Each removable outer wing of our cargo drone needs a rear spanwise member. It ties ten ribs together and holds the rear hanger of a rotor boom.

From the wing's root, the panel is 2,577 mm long. The member's front face lies 80 mm ahead of the aileron hinge line and stays parallel to it. The ribs will be cut to suit your section. The skins close in toward the tip, where about 45 mm of height is left between them, centred 1 mm above the chord plane.

The hanger is a bar 35 mm wide that stands against the front face at 1,058 mm. Two M8 screws, 18 mm apart along the span, come through from behind. With one of the boom's rotors dead, the hanger pushes up or pulls down with up to 4.4 kN. A stiff rib 22 mm inboard passes most of that on to the main spar.

Quantity: 80 a year.

The tip decides the height. A section 35 mm high leaves about 4 mm of rib below it and 6 mm above it where the skins are closest, and can then run the whole 2,577 mm without a taper.

That makes it stock: an extruded 6061-T6 channel, 35 high, 25 deep and 2.5 mm thick, sawn to length and drilled. The web faces forward, so the hanger has a flat seat. The open side faces aft, where a key and the screw heads get in. The flanges give the ribs two surfaces to bond to.

Only two holes are needed, 9 mm, at 1,049 and 1,067 mm. The hanger's load bears on the web with 4,400 / (2 x 8 x 2.5) = 110 MPa, well under what 6061-T6 yields at. The web doesn't have to carry that load far, because the stiff rib stands beside it.

CAD program (build123d, mm):

```python
"""Outer rear spar. x counts forward from its front face, which lies 80 mm ahead of the hinge line; y from the root toward the tip."""

from collections import namedtuple
from build123d import *

SIDES = (-1, 1)  # toward the root, toward the tip
Panel = namedtuple("Panel", "length root tip camber")  # root, tip: (leading edge, thickness)
CENTRE = Panel(1620, (770, 130), (770, 130), 0.18)
OUTER = Panel(2577, CENTRE.tip, (430, 74), CENTRE.camber)
BOOM_STATION = 1058
REAR_CHANNEL, REAR_WALL = (25, 35), 2.5
HANGER_PITCH = 18
CLEAR = {3: 3.4, 4: 4.5, 5: 5.5, 6: 6.6, 8: 9, 10: 11, 12: 13.5}
UP = (Align.CENTER, Align.CENTER, Align.MIN)
X = Vector(1, 0, 0)


def bore(at, along, d, depth):
    """Cuts a round hole into the piece that is being built."""
    with Locations(Plane(origin=at, z_dir=along)):
        Cylinder(d / 2, depth, align=UP, mode=Mode.SUBTRACT)


def block(xs, ys, zs, mode=Mode.ADD):
    with Locations(tuple(sum(span) / 2 for span in (xs, ys, zs))):
        Box(*(abs(b - a) for a, b in (xs, ys, zs)), mode=mode)


def hanger_screw_stations(stations):
    return [y + side * HANGER_PITCH / 2 for y in stations for side in SIDES]


span = (0, OUTER.length)
stations = [BOOM_STATION]

with BuildPart() as spar:
    block((-REAR_CHANNEL[0], 0), span, (-REAR_CHANNEL[1] / 2, REAR_CHANNEL[1] / 2))
    block((-REAR_CHANNEL[0], -REAR_WALL), span, (REAR_WALL - REAR_CHANNEL[1] / 2, REAR_CHANNEL[1] / 2 - REAR_WALL), Mode.SUBTRACT)
    for y in hanger_screw_stations(stations):
        bore((0, y, 0), -X, CLEAR[8], REAR_WALL)

result = spar.part
```
